A small chemical valve hangs from a 5 mm plastic plate, and this nut holds it there. The valve's flange lies against the plate's underside; its neck, of natural PFA with a 22 × 1.25 thread, comes up through a 22.2 mm hole. The nut goes on from above.

Take the plate's top face as zero. Two slots, 4.9 mm wide, run outward from the hole to a radius of 14.8 mm. Lugs on the valve sit in them, 0.5 mm below the face, and take the turning load, so the nut only clamps. Another nut on the same neck can come down to 7.8 mm above the plate.

The load is the valve's weight, certainly under 7.4 N, as the whole unit weighs 0.75 kg. I estimate 95 °C at most at the neck where it passes the plate, with the liquid at 148 °C and the room at 70 °C. Expect acid splashes, but no contact with the liquid in the line. We build 3,000 valves a year.

Only clamping is asked of this nut, in a warm place that gets splashed with acid. It is PFA, the same material as the neck, so both threads grow alike as they warm. It never touches the liquid and can be blue. Injection moulding on an unscrewing core forms the thread without machining.

At 6 mm high it has almost five turns of thread and stays 1.8 mm below the lowest place of the nut above it.

The hexagon is 27 mm across flats. Outside the 22.2 mm hole that leaves a ring at least 2.4 mm wide to bear on the plate, broken only by the two slots. Over the thread the wall is about 2.5 mm at the flats.

The underside is flat right out to the corners, for the largest seat on the plastic plate. Only the upper corners are chamfered, and the flats lean by 0.6° so that the nut leaves the mould.

The part in build123d (millimetres):

```python
"""Panel nut."""

from build123d import *

NECK_D = 22
PANEL_NUT_AF, PANEL_NUT_H = 27, 6
UP = (Align.CENTER, Align.CENTER, Align.MIN)


def revolved(*outline):
    """A round body from its outline of (diameter, z)."""
    with BuildPart() as body:
        with BuildSketch(Plane.XZ):
            Polygon(*[(d / 2, z) for d, z in outline], align=None)
        revolve(axis=Axis.Z)
    return body.part


def nut_body(af, high, crown):
    """A drafted hexagon with its corners chamfered, under a round crown of that height."""
    with BuildPart() as nut:
        with BuildSketch():
            RegularPolygon(af / 2, 6, major_radius=False)
        extrude(amount=high, taper=0.6)
        top = [(af - 0.7, high - crown), (af - 0.9, high - 0.8), (af - 2.5, high)] if crown else [(af - 0.6, high)]
        add(revolved((0, 0), (af * 1.2, 0), (af * 1.2, high - crown - af * 0.07), *top, (0, high)), mode=Mode.INTERSECT)
    return nut.part


with BuildPart() as nut:
    add(nut_body(PANEL_NUT_AF, PANEL_NUT_H, 0))
    Cylinder(NECK_D / 2, PANEL_NUT_H, align=UP, mode=Mode.SUBTRACT)

result = nut.part
```
